This rail carries the left half of a floor-standing boiler. Measure x forward from the wall, y outward from the boiler's centreline and z up from the floor.

- It is welded to two steel cross strips, 50 wide, with tops at z 5, centred at x 102 and 465 and ending at y 127.5. Nothing may pass y 127.5.
- The casting's two soles rest on it at z 45. They are centred at x 190 and 355 and run from the centreline, where they are 32 wide, to y 123, where they are 25.6.
- An M8 bolt enters each sole from below at y 113. Its head is 13 across flats and needs a spanner.
- A threaded steel block, 30 long, is welded under the rail's top at x 440, with its outer face at y 123.
- The full boiler weighs 1,300 N on four soles' ends: 325 N at each bolt.
- The floor gets mopped.
- 3,000 a year.

The bolts go in from below after the casting is in place, so access decides the section. I fold a channel that opens outward. Below each bolt head there is nearly 29 mm for fingers and a spanner.

It is 3 mm S235 steel, laser cut and folded, then painted together with the welded base. The top flange ends at y 123, flush with the block, and the lower one at y 127.5 for a long lap on the strips. At worst the load acts at the bolt, 17.5 mm from the middle of the web. Over the sole's 27 mm of width there, 325 x 17.5 / 40 gives 142 MPa, against a yield of 235, so 3 mm is enough.

The bolt holes are 9 mm, for some play against the threads in the casting. A slotted tab, 33 wide, rises to z 78 at the rear, and the flange is relieved beside its bend.

CAD program (FreeCAD, mm):

```python
"""Left rail. A channel that opens outward, toward -y, with the inner face of its web at y = 0, 94 from the boiler's centreline."""

import FreeCAD as App
import Part
from FreeCAD import Vector

WIDTH = 255
HALF = WIDTH / 2
SHEET = 1
DIMPLE_H = 3.5
SEAT_Y = HALF - SHEET - DIMPLE_H  # outer face of the threaded block, where a dimple in the side panel bears
STRIP_T = 5
RAIL_T, RAIL_X, RAIL_TOP, RAIL_WEB_Y = 3, (77, 483), 45, 94
TAB_W, TAB_TOP = 33, 78
FOOT_X = (190, 355)
FOOT_Y = 113

edge, seat = RAIL_WEB_Y - HALF, RAIL_WEB_Y - SEAT_Y
tab = (RAIL_X[0], RAIL_X[0] + TAB_W)
inner, outer = RAIL_T, 2 * RAIL_T


def folded(corners, length):
    """Folded sheet that runs along x from the rail's end. Each corner is (y, z, bend radius)."""
    points = [Vector(RAIL_X[0], y, z) for y, z, _ in corners]
    solid = Part.Face(Part.makePolygon(points + points[:1])).extrude(Vector(length, 0, 0))
    for y, z, radius in corners:
        if radius:
            bend = [
                e for e in solid.Edges
                if all(abs(v.Y - y) < 1e-6 and abs(v.Z - z) < 1e-6 for v in e.Vertexes)
            ]
            solid = solid.makeFillet(radius, bend)
    return solid


channel = folded(
    [
        (edge, STRIP_T, 0),
        (0, STRIP_T, outer),
        (0, RAIL_TOP, outer),
        (seat, RAIL_TOP, 0),
        (seat, RAIL_TOP - RAIL_T, 0),
        (-RAIL_T, RAIL_TOP - RAIL_T, inner),
        (-RAIL_T, STRIP_T + RAIL_T, inner),
        (edge, STRIP_T + RAIL_T, 0),
    ],
    RAIL_X[1] - RAIL_X[0],
)

# relief for the tab
relief = Part.makeBox(
    TAB_W + RAIL_T, 2.5 * RAIL_T, RAIL_T, Vector(tab[0], seat, RAIL_TOP - RAIL_T)
)

upright = folded(
    [
        (-10, RAIL_TOP, 0),
        (seat + RAIL_T, RAIL_TOP, inner),
        (seat + RAIL_T, TAB_TOP, 0),
        (seat, TAB_TOP, 0),
        (seat, RAIL_TOP - RAIL_T, outer),
        (-10, RAIL_TOP - RAIL_T, 0),
    ],
    TAB_W,
)

slot_l, slot_r = 18 / 2, 8 / 2
flat = slot_l - slot_r
a, b = Vector(-flat, 0, -slot_r), Vector(flat, 0, -slot_r)
c, d = Vector(flat, 0, slot_r), Vector(-flat, 0, slot_r)
slot = Part.Face(
    Part.Wire(
        [
            Part.LineSegment(a, b).toShape(),
            Part.Arc(b, Vector(slot_l, 0, 0), c).toShape(),
            Part.LineSegment(c, d).toShape(),
            Part.Arc(d, Vector(-slot_l, 0, 0), a).toShape(),
        ]
    )
).extrude(Vector(0, seat, 0))
slot.translate(Vector(sum(tab) / 2, 0, TAB_TOP - 12))

foot_holes = [
    Part.makeCylinder(9 / 2, 8, Vector(x, RAIL_WEB_Y - FOOT_Y, RAIL_TOP - 4))
    for x in FOOT_X
]

result = channel.cut(relief).fuse(upright).cut(slot)
for hole in foot_holes:
    result = result.cut(hole)
result = result.removeSplitter()
Part.show(result)
```
